Datum: centre of the U's bend, on the back of the cover's wall; x toward the closed end, z outward.

- Spreads the light of a U-shaped row of blue LEDs on the flank of a factory carrier.
- Cover: 3 mm ABS with a U-shaped slot 12.6 mm wide. Its middle line has a 32 mm radius and two straight legs back to x = −260, with round ends. The wall's back is flat to about 40 mm above and below the middle.
- The cover's outer skin is at z = 11; the light must stay inside it.
- Circuit board behind, 1.6 mm thick, with small LEDs along the same U. It is held by M3 screws at x = −250, −125 and 0, y = 0.
- Room: 50 mm above and below the middle.
- Load: cleaning and hand knocks.
- 240 a year, for left and right flanks.

Opal polycarbonate scatters the light and stands knocks. At 240 a year the piece is routed from sheet, back first, without a mould.

A 7 mm base, 316 × 88 mm, lies behind the cover and is bonded to it. From it rises a U-shaped rib, 12 mm wide, with 0.3 mm of play on each side in the slot. It is 5 mm high, so it stands 2 mm out of the 3 mm wall and 6 mm inside the cover's skin.

Behind the rib runs a groove 8 mm wide and 4 mm deep for the LEDs. That leaves 8 mm of opal material between groove and lit face. How even the light looks is still to be tested.

Three 4 mm holes on the middle line take M3 inserts for the board. The outline is symmetrical about that line, so the same piece fits both flanks.

CAD program (OpenSCAD, mm):

```openscad
// Diffuser. Opal; its rib stands through the cover, and the LEDs lie in the groove behind the rib.

$fn = 192;

LIGHT_LENGTH = 260;
LIGHT_R = 32;
LIGHT_W = 12;
DIFFUSER_R = 44;
DIFFUSER_T = 7;
DIFFUSER_RIB = 5;
LED_GROOVE_W = 8;
LED_GROOVE_H = 4;
LIGHT_SCREWS = [[-250, 0], [-125, 0], [0, 0]];
LIGHT_INSERT_D = 4;
eps = 0.01;

// Round toward +x about the origin, square at x = -length.
module arch(radius, length) {
    circle(r = radius);
    translate([-length, -radius])
        square([length, 2 * radius]);
}

// The U of a side light, about the centre of its bend.
module light_outline(width) {
    difference() {
        arch(LIGHT_R + width / 2, LIGHT_LENGTH);
        arch(LIGHT_R - width / 2, LIGHT_LENGTH + eps);
    }
    // Round ends
    for (y = [-LIGHT_R, LIGHT_R])
        translate([-LIGHT_LENGTH, y])
            circle(d = width);
}

// Round toward +x about the origin, square with small corners at x = back.
module bullet(radius, back, corner) {
    hull() {
        circle(r = radius);
        for (side = [-1, 1])
            translate([back + corner, side * (radius - corner)])
                circle(r = corner);
    }
}

module diffuser_outline() {
    bullet(DIFFUSER_R, -LIGHT_LENGTH - LIGHT_W, LIGHT_W / 2);
}

module diffuser() {
    difference() {
        union() {
            translate([0, 0, -DIFFUSER_T])
                linear_extrude(height = DIFFUSER_T)
                    diffuser_outline();
            // Rib
            translate([0, 0, -eps])
                linear_extrude(height = DIFFUSER_RIB + eps)
                    light_outline(LIGHT_W);
        }
        // LED groove
        translate([0, 0, -DIFFUSER_T - eps])
            linear_extrude(height = LED_GROOVE_H + eps)
                light_outline(LED_GROOVE_W);
        // Screw inserts
        for (p = LIGHT_SCREWS)
            translate([p[0], p[1], -DIFFUSER_T - eps])
                cylinder(d = LIGHT_INSERT_D, h = DIFFUSER_T + 2 * eps);
    }
}

diffuser();
```
